This wall joins a lift carriage to the arm that carries a cassette. Datum: column axis and carriage underside; y to the rear, z up.

- Arm: z = 200 to 340, y = −1,140 to −210, on the inboard face.
- Carriage front wall: outer face at y = −350, up to z = 710.
- Wheel-axle bosses, 52 mm diameter: (−190, 118), (−190, 513), (−248, 641).
- 32 mm cable grommets: (−275, 485), (−275, 160), (−375, 160).
- M10 sensor-rod bolt: (−230, 692).
- Sensors on M4 screws 38 apart vertically, centred on (−235, 440) and (−320, 655).

Worst load is 12.7 kN down at y = −700, 210 mm inboard of the arm's joint. The wall's outboard face is 105 mm inboard of the column axis; fixed bolt ends pass at 126. Stay in front of y = −85. Twenty a year, one shape for both hands.

The arm hangs forward and its load sits inboard, so this wall is bent in its plane and twisted. Bending is mild, because the plate is 490 mm deep at the front wall. Twist sets the thickness.

If the plate took it all, 12.7 × 0.217 = 2.76 kN·m at the front cable hole, where 444 mm of height is left, gives 3 × 2.76 × 10⁶ / (444 × 15²) = 83 MPa of shear. A 10 mm plate would see 187, close to the 205 at which S355 yields in shear. At 20 mm, only 1 mm would be left to the bolt ends; 15 leaves 6.

A wing runs forward to y = −720, giving the arm 510 mm of joint, and tapers above and below. The boss holes are 52.2 mm, so the bosses can be lined up before welding.

The plate is laser-cut; the sensor rod's hole is drilled, and the M4 holes are drilled and tapped.

CAD program (CadQuery, mm):

```python
"""Inner cheek. Its wing carries the arm.

Drawn flat from the brief's datum: X is the brief's y, Y is its z, and Z runs through the thickness from the plate's middle.
"""

import math
import cadquery as cq

PLATE = 15
CLEAR = {4: 4.5, 6: 6.6, 8: 9, 10: 11, 12: 13.5, 16: 18, 20: 22}  # clearance holes
RIDE = 20  # underside of a cassette above its rail
COLUMN = (180, 260, 10)
COLUMN_Y = 70
COLUMN_TOP = 3650
TRACK = (80, 10)
SHAFT_Y = -40
HOIST_PITCH = 25.4
HOIST_TEETH = 17
HOIST_R = HOIST_PITCH / 2 / math.sin(math.pi / HOIST_TEETH)
SHEAVE_Y = SHAFT_Y - 2 * HOIST_R
ANCHOR_PIN = (8.5, 68)
ANCHOR_TOP = COLUMN_TOP - 8
ANCHOR_PIN_Z = ANCHOR_TOP - ANCHOR_PIN[1]
ANCHOR_LINKS = 91
SHEAVE_Z = ANCHOR_PIN_Z - ANCHOR_LINKS * HOIST_PITCH
CARRIAGE_Y = (-265, 325)
CARRIAGE_Z = 620
STEP_Z = 1330
CHEEK_BACK = -75
WING_Y, WING_Z = (-650, -480), (1045, 1110)
ROLLER = (100, 80)
ROLLER_REACH = COLUMN[1] / 2 + TRACK[1] + ROLLER[0] / 2
ROLLER_PLAY = 0.25
FRONT_ROLLERS = [(COLUMN_Y - ROLLER_REACH, 740), (COLUMN_Y - ROLLER_REACH - ROLLER_PLAY, 1135)]
AXLES = [*FRONT_ROLLERS, (SHEAVE_Y, SHEAVE_Z)]
ECCENTRIC = 2
AXLE_HOLES = [(y, z - ECCENTRIC) for y, z in AXLES]
BOSS_HOLE = 52.2
BUSH, WAY_Y, SENSOR_WAY_Z, MOTOR_WAY_Z = (32, 26, PLATE), -205, 1105, 780  # cable ways
INNER_WAYS = [(WAY_Y, SENSOR_WAY_Z), (WAY_Y, MOTOR_WAY_Z), (-305, MOTOR_WAY_Z)]
EYE_SCREW = 19
EYES_AT = ((-165, 1060), (-250, 1275))
ROD_AT = (-160, 1312)
PRESENTED_Z = 1000
ARM = (260, 140, 8)
ARM_RAIL = (40, 20)
ARM_TOP = PRESENTED_Z - RIDE - ARM_RAIL[1]
ARM_UNDER = ARM_TOP - ARM[1]
ALONG = (-COLUMN_Y, -CARRIAGE_Z)

face = CARRIAGE_Y[0] - PLATE
cheek = (
    cq.Workplane("XY", origin=(*ALONG, 0))
    .polyline([(face, CARRIAGE_Z), (CHEEK_BACK, CARRIAGE_Z), (CHEEK_BACK, STEP_Z), (face, STEP_Z), (face, WING_Z[1]), (WING_Y[1], WING_Z[1]),
               (WING_Y[1], WING_Z[0]), (WING_Y[0], ARM_TOP), (WING_Y[0], ARM_UNDER)])
    .close()
    .pushPoints(AXLE_HOLES)
    .circle(BOSS_HOLE / 2)
    .pushPoints(INNER_WAYS)
    .circle(BUSH[0] / 2)
    .pushPoints([ROD_AT])
    .circle(CLEAR[10] / 2)
    .pushPoints([(y, z + s * EYE_SCREW) for y, z in EYES_AT for s in (-1, 1)])
    .circle(4 / 2)
    .extrude(PLATE / 2, both=True)
    .edges(cq.selectors.NearestToPointSelector((WING_Y[1] - COLUMN_Y, WING_Z[1] - CARRIAGE_Z, 0)))
    .fillet(25)
)

result = cheek
```
